Behind each cable mouth of a 440 V breaker, a live steel flap rises from the terminal's pressure plate; it needs an insulating cover that travels with it and closes the mouth down to the cable, so that the front stays finger safe. Heights count from the plate's underside with the terminal fully open: the flap is 8.6 mm wide, 0.76 mm thick and 8 mm high, with two 1.5 mm holes at 5.5 mm, 2.2 mm either side of the middle, and the mouth is 8.4 mm wide from -6.3 to 0.5 mm, then narrows to a 3.6 mm slit between 3.5 and 8.2 mm. The plate moves down 7.9 mm, the gap between flap and end wall is 1 mm, the housing leaves a way 10.2 mm wide up to 12.5 mm, and we make 2,000,000 a year.

The cover has to hide the flap when the terminal is open and the wide part of the mouth when it is shut. I mould it in flame-retardant PA6, which insulates and gives a little as it is pressed on.

It is a plate 0.9 mm thick, to slide in the 1 mm gap. Its lower edge is level with the pressure plate's underside, so it comes down onto the cable. Shut, that edge lies at -7.9 mm, and the mouth is wide up to 3.5 mm, which calls for a height of 11.4 mm. I take 11.8 mm, which still fits under the 12.5 mm limit when open. The width of 9.8 mm overlaps the mouth by 0.7 mm on each side.

Two stubs of 1.56 mm press into the 1.5 mm holes. They are 0.76 mm long and end flush with the flap's far face. The end wall is so close that they cannot work out.

CAD program (CadQuery, mm):

```python
"""Shutter. Insulates the flap, and closes the cable mouth down to the conductor.

Drawn with the terminal fully open. Heights run along Y, and the pressure plate's underside lies at Y = 27.505.
X points out toward the end wall, and the flap's outer face lies at X = 5.48.
"""

import cadquery as cq

STRIP_T = 1.21
PLATE_T = 0.76
TONGUE_Y = 19
OPENING = 7.9
FLAP_X = 5.1
SHUTTER_W, SHUTTER_H, SHUTTER_T, STUB_D, STUB_Y, STUB_Z = 9.8, 11.8, 0.9, 1.5, 33, 2.2
JAW_FRONT = TONGUE_Y + STRIP_T / 2
SHUTTER_X = FLAP_X + PLATE_T / 2
GRIP = 0.02

plate = (
    cq.Workplane("YZ", origin=(SHUTTER_X, 0, 0))
    .center(JAW_FRONT + OPENING + SHUTTER_H / 2, 0)
    .rect(SHUTTER_H, SHUTTER_W)
    .extrude(SHUTTER_T)
    .edges("|X")
    .fillet(0.5)
)

stubs = (
    cq.Workplane("YZ", origin=(SHUTTER_X, 0, 0))
    .pushPoints([(STUB_Y, STUB_Z), (STUB_Y, -STUB_Z)])
    .circle((STUB_D + 3 * GRIP) / 2)
    .extrude(-PLATE_T)
)

result = plate.union(stubs)
```
